The front wall of a small walking toy's box body. The toy drops its nose on the floor about 160 times a minute, and this wall helps to carry the blow from the bottom plate up into the body. It also steadies the front of the gear motor.

Datum: middle of the wall; x to the toy's left, z up.
- The opening between side walls, top and bottom plate is 19 wide x 23 high.
- Each side wall is 3 mm thick and has a notch in its front edge, 9.95 high and 3 deep, centred at z = 0.
- The gearbox has a lug 3 wide x 5.4 high at x = -1.3, z = 0. It ends 1 mm behind the body's front face.
- The toy weighs 140 g and is used in dry rooms.
- Children fit the wall by hand. 2,000 a year.

The wall has to fill its opening, so that the bottom plate bears on it along its full width. I make it 19 x 23 mm from 3 mm MDF, cut by laser. A blow from below then meets a 19 x 3 mm edge in compression, which suits the material, and the glue doesn't have to carry it.

A 10 mm finger on each side reaches 3 mm through the side wall and ends flush. It is 0.05 mm larger than its notch, so it stays put while the child adds the next piece. Its corners are chamfered 0.3 mm to find the notch.

The lug reaches 2 mm into the wall's thickness, so it needs a window. At 4.5 x 6.5 mm it leaves 0.75 mm beside the lug and 0.55 above and below: enough for a loose moulding, yet the motor can't swing far. The window sits 1.3 mm off centre, so the wall fits only with the window toward the lug's side.

The part in build123d (millimetres):

```python
"""Nose plate, drawn flat: x to the toy's left, y up (the brief's z), and z forward from the middle of the back face."""

from build123d import *

SHEET = 3
LEAD_IN = 0.3
ROOM_W, ROOM_H = 19, 23  # takes the TT gearbox
BODY_W = ROOM_W + 2 * SHEET
FINGER = 10
WINDOW_H = 6.5
NOSE_WINDOW_W = 4.5
SEAM_X = -1.3  # the case halves meet in the lug, right of the middle

with BuildPart() as nose:
    with BuildSketch() as outline:
        Rectangle(BODY_W, FINGER)
        chamfer(outline.vertices(), LEAD_IN)
        Rectangle(ROOM_W, ROOM_H)
        with Locations((SEAM_X, 0)):
            Rectangle(NOSE_WINDOW_W, WINDOW_H, mode=Mode.SUBTRACT)  # takes the TT gearbox's lug
    extrude(amount=SHEET)

result = nose.part
```
